Job: keep a toothed cam against the rope, so that a rope clamp bites at once when loaded.

Datum is the cam's axis, x toward the rope, y up, z toward the back. The cam carries a sleeve of 9 mm diameter from z = -12.2 to its web at z = 0; a wall stands at z = -13. One end of the spring can rest against the inside of the body at (-8.9, -6.8), near z = -9. The other pushes up under a round rib nose of 1.4 mm radius centred at (9.4, 3.8), which reaches down to z = -6.2.

The cam opens by 64° clockwise, seen from the back. Give at least 100 N·mm shut and no more than 270 N·mm fully open, or the clamp gets hard to work. Wet and muddy use; 8,000 a year.

A torsion spring round the sleeve uses space that is already there. I take 1.3 mm stainless 301 spring wire, which with the cam shut has a mean diameter of 11.4 mm and about 6.3 turns. The program draws it so, already wound by 55°. It must be coiled with 55° less, to about 6.1 turns on a mean diameter of 11.7 mm; coiled to the drawn shape it would not push at all with the cam shut. With its legs counted in, the rate is about 2.0 N·mm per degree.

Fitted with 55° of preload it gives about 112 N·mm shut, and 119 × 2.03 = 242 N·mm at 64°. The bending stress is then 32 × 242 / (π × 1.3³) = 1,120 MPa, which calls for hard-drawn spring wire.

The bore is 10.1 mm shut. Opening winds the coil tighter, to about 9.8 mm, so it still clears the 9 mm sleeve. The pitch of 1.35 mm keeps the turns just apart. Two straight legs, 9 and 11 mm long, reach the body and the underside of the rib, and need no hooks.

CAD program (CadQuery, mm):

```python
"""Cam spring, drawn as fitted with the cam shut: wound 55 degrees past its free shape."""

from math import cos, radians, sin
import cadquery as cq

CAM_LEG = 62
HOOD_LEG = 162
CAM_SPRING = dict(wire=1.3, r=5.7, pitch=1.35, z=-9.3, start=HOOD_LEG, wound=6 * 360 + HOOD_LEG - CAM_LEG, legs=(9, 11), free=55)  # 110 to 240 N mm


def polar(r, angle, centre=(0, 0)):
    return centre[0] + r * cos(radians(angle)), centre[1] + r * sin(radians(angle))


def leg_tips(r, pitch, z, start, wound, legs, **_):
    return (*polar(legs[0], start + 90, polar(r, start)), z), (*polar(legs[1], start - wound - 90, polar(r, start - wound)), z + pitch * wound / 360)


s = CAM_SPRING

first, last = (cq.Vector(*tip) for tip in leg_tips(**s))
helix = cq.Wire.makeHelix(s["pitch"], s["pitch"] * s["wound"] / 360, s["r"], lefthand=True)
coil = helix.moved(cq.Location((0, 0, s["z"]), (0, 0, 1), s["start"])).Edges()[0]
path = cq.Wire.assembleEdges(
    [
        cq.Edge.makeLine(first, coil.startPoint()),
        coil,
        cq.Edge.makeLine(coil.endPoint(), last),
    ]
)

result = (
    cq.Workplane(cq.Plane(origin=first, normal=coil.startPoint() - first))
    .circle(s["wire"] / 2)
    .sweep(cq.Workplane(obj=path), transition="transformed")
)
```
